Fuel for a target drone's engine, about 44 litres an hour, must be drawn from a welded steel tank through this line. The tank is a lying cylinder of 351 mm inside diameter, closed by 1.2 mm steel plates whose inner faces are 468 mm apart. Take the rear plate's inner face and the tank's axis as datum. Launch and climb push the fuel to the rear, so it must be picked up there, close to the floor. It must leave through an 8.2 mm hole in the front plate, 134 mm above the axis and 35 mm to the right, into a nipple with a socket 4 mm deep on the plate's outside. A 32 mm cross tube passes through the axis at 71 mm, and a baffle at 106 mm rises to 74 mm below it. The line sees petrol and engine vibration all its life; 2,000 a year.

A pipe inside a sealed tank can't be tightened or replaced, so it should have no joints of its own. I bend it from a single length of S235 tube, which welds to the tank's steel plates.

The tube is 8 × 1 mm. At 44 litres an hour the fuel moves at about 0.4 m/s in the 6 mm bore, so the pump has little to overcome.

The first leg rises along the rear plate and touches it, so it can be welded there and can't shake. Its open end stands about 5 mm above the floor, which leaves little fuel behind and keeps the mouth clear. It leans 35 mm to the right on the way up, and one bend of 24 mm radius, three diameters, turns it forward. The long leg then passes above both cross tube and baffle. It ends 2.8 mm beyond the front plate, inside the nipple's socket. No torch reaches in there, so the pipe is welded all round to the plate's outside before the nipple goes on; a gap would let the pump draw air instead of fuel. The nipple's socket is plain as drawn, and its mouth must first be countersunk at 90° to 12 mm across, to clear the bead.

The model, in FreeCAD:

```python
"""Outlet pipe. x runs forward, z up, and the right is -y. The rear plate's inner face is at x = 2384, the tank's axis at y = 0, z = 204."""

import FreeCAD as App
import Part
from FreeCAD import Vector

TANK_HEADS = (2384, 2852)
OUTLET = (-35, 338)
FUEL_D = 8
PICKUP_Z = 34
PICKUP_BEND = 24


def ring(centre, normal):
    outer = Part.Face(Part.Wire(Part.makeCircle(d / 2, centre, normal)))
    inner = Part.Face(Part.Wire(Part.makeCircle(d / 2 - wall, centre, normal)))
    return outer.cut(inner).Faces[0]


PICKUP_PATH = [
    Vector(TANK_HEADS[0] + FUEL_D / 2, 0, PICKUP_Z),
    Vector(TANK_HEADS[0] + FUEL_D / 2, *OUTLET),
    Vector(TANK_HEADS[1] + 4, *OUTLET),
]
corners = PICKUP_PATH
radius = PICKUP_BEND
d = FUEL_D
wall = 1

# The two runs meet at a right angle, so the bend starts and ends one radius from the corner
up = (corners[1] - corners[0]).normalize()
forward = (corners[2] - corners[1]).normalize()
bend_start = corners[1] - up * radius
bend_end = corners[1] + forward * radius
bend_centre = bend_start + forward * radius

riser = ring(corners[0], up).extrude(bend_start - corners[0])
bend = ring(bend_start, up).revolve(bend_centre, up.cross(forward), 90)
run = ring(bend_end, forward).extrude(corners[2] - bend_end)
rod = riser.fuse([bend, run]).removeSplitter()

result = rod
Part.show(result)
```
